- Purpose: holds the servos that tilt and lift a helicopter's swashplate. Two stand in each craft, one ahead of the mast with two servos and one behind it with a single servo. 240 a year.
- Space: between two side plates whose inner faces are 80 mm apart, and between two decks 66 mm apart. Dowels in the side plates set the decks' distance.
- Side plates: each has two 3.4 mm holes for M3 screws into the bulkhead's edge, 16 and 50 mm above the lower deck, in the middle of its thickness.
- Servos: case 20 x 40 mm, upright, with ears above and below. Ear holes take M3, 10 mm apart across and 48 mm apart in height, centred on the case.
- Servo shafts: 16.5 mm to each side of the middle, 43 mm above the lower deck. The case's centre is 10 mm below its shaft.
- Load: at stall a servo pushes 303 N up or down, 21.5 mm in front of its ears.
- The single servo sits in the same place as one of the pair.

Since the lone servo shares its place with one of the pair, a single plate serves both positions, and the second opening simply stays empty in one of them. That doubles the batch and saves a drawing.

The plate is 80 x 65.8 x 6 mm, milled from 7075. Two openings of 20.8 x 40.8 mm give each case 0.4 mm all round. They leave 12.2 mm of metal between them, 12.4 above, 12.6 below, and 13.1 at the sides.

The plate stands on the lower deck and stops 0.2 mm short of the upper one, so that the dowels alone set the decks' distance. A plate of the full 66 mm would fill the gap with no play, and one milled 0.1 mm too high would keep the upper deck's dowels out of their holes.

At stall the push makes 303 × 0.0215 = 6.5 N m. Over ears 48 mm apart that is 136 N on each pair of screws, or 68 N a screw. Six millimetres of aluminium holds an M3 thread well at that load, so no nuts are needed behind the plate. The side plates are screwed into M3 threads in its edges, two a side, and the 13.1 mm side strips have room for them.

CAD program (build123d, mm):

```python
"""Servo bulkhead, drawn flat: x runs across from its middle, and y upward from the lower deck."""

from build123d import *

PITCH = {2: 0.4, 2.5: 0.45, 3: 0.5, 4: 0.7, 5: 0.8, 6: 1, 8: 1.25}
X = Vector(1, 0, 0)
Z = Vector(0, 0, 1)
FRAME_HALF = 40
DECK_T = 12
MOTOR_DECK_Z = 480
BLOCK_Z = 558
SERVO_Z = 535
HORN = 16.5
SERVO = dict(long=40, wide=20, high=38, ear=27, ear_t=2.5, ears=54, holes=(48, 10), hole=3.4, shaft=10, horn=HORN)  # the standard 40 x 20 case
BULKHEAD_T = 6
BULKHEAD_GAP = 0.2  # it stops so far short of the upper deck, so that the dowels alone set the decks' distance


def spot(x, y, z, way=Z):
    """A place on a face; its z axis points out of the face."""
    return Location(Plane((x, y, z), z_dir=way))


def block(x0, x1, y0, y1, z0, z1):
    return Solid.make_box(x1 - x0, y1 - y0, z1 - z0, Plane((x0, y0, z0)))


UNDER = (Align.CENTER, Align.CENTER, Align.MAX)


def holes(spots, d, depth):
    with Locations(*spots):
        Cylinder(d / 2, depth, align=UNDER, mode=Mode.SUBTRACT)


def tapped(spots, size, depth):
    """A blind thread, drilled three pitches deeper."""
    holes(spots, size, depth)
    holes(spots, round(size - PITCH[size], 1), depth + 3 * PITCH[size])


def edges_of(ys, z):
    """Where the side plates' screws enter the bulkhead's edges."""
    return [spot(side * FRAME_HALF, y, z, X * side) for side in (1, -1) for y in ys]


def ear_holes(s, z):
    return [Pos(x, y - s["shaft"], z) for x in {s["holes"][1] / 2, -s["holes"][1] / 2} for y in (s["holes"][0] / 2, -s["holes"][0] / 2)]


BULKHEAD_Z = MOTOR_DECK_Z + DECK_T
BULKHEAD_HIGH = BLOCK_Z - MOTOR_DECK_Z - DECK_T - BULKHEAD_GAP
BULKHEAD_SCREWS = (16, 50)


def deck(span, thick):
    add(block(-FRAME_HALF, FRAME_HALF, *span, 0, thick))


shafts = [Pos(side * HORN, SERVO_Z - BULKHEAD_Z, 0) for side in (1, -1)]
with BuildPart() as plate:
    deck((0, BULKHEAD_HIGH), BULKHEAD_T)
    with BuildSketch():
        with Locations(*(at * Pos(0, -SERVO["shaft"]) for at in shafts)):
            RectangleRounded(SERVO["wide"] + 0.8, SERVO["long"] + 0.8, 2.5)
    extrude(amount=BULKHEAD_T, mode=Mode.SUBTRACT)
    holes([at * ear for at in shafts for ear in ear_holes(SERVO, BULKHEAD_T)], 3, BULKHEAD_T)
    tapped(edges_of(BULKHEAD_SCREWS, BULKHEAD_T / 2), 3, 7.5)

result = plate.part
```
